Two vacuum chambers stand on our welded frame, each on four legs, and are dowelled to a gate between them. Please design the seat between leg and beam.

The datum is the beam's top face, on its centreline. The beam is square steel tube, 40 x 40 x 2.5 mm, with outside corners of 4 mm radius. The leg is round, 30 mm in diameter, and stands upright on the centreline. Its foot is tapped M10, 25 deep. An M10 x 40 cap screw comes up from inside the tube, with its head under the upper wall. Legs are cut to suit your height.

Welding pulls the beams by a millimetre or so, yet all eight seats must end in one plane. Each carries up to 1 kN downward, indoors and dry. We need 160 a year.

The seats can only come into one plane after welding, so each is a plain block that offers metal to cut. I saw it from mild steel flat bar, weld it to the beam, and face and drill all eight in one set-up on the finished frame. The top face is masked when the frame is painted, so that the leg stands on metal.

The tube's flat is 40 - 2 x 4 = 32 mm wide. A 30 mm square sits fully on it, with 1 mm to spare each side, and matches the leg's diameter.

The thickness follows from the screw. At 16 mm, 40 - 2.5 - 16 = 21.5 mm of thread enters the leg: over two diameters, and 3.5 short of the thread's end. The 11 mm hole gives the screw 0.5 mm all round. Under 1 kN the face sees less than 2 MPa.

The part in CadQuery (millimetres):

```python
"""Deck pad. All eight are faced and drilled in one set-up after the frame is welded, so that both chambers stand on one plane."""

import cadquery as cq

CLEAR = {3: 3.4, 4: 4.5, 5: 5.5, 6: 6.6, 8: 9, 10: 11, 12: 13.5, 16: 17.5}
DECK_PAD_W, DECK_PAD_T = 30, 16

result = (
    cq.Workplane("XY")
    .rect(DECK_PAD_W, DECK_PAD_W)
    .circle(CLEAR[10] / 2)
    .extrude(DECK_PAD_T)
)
```
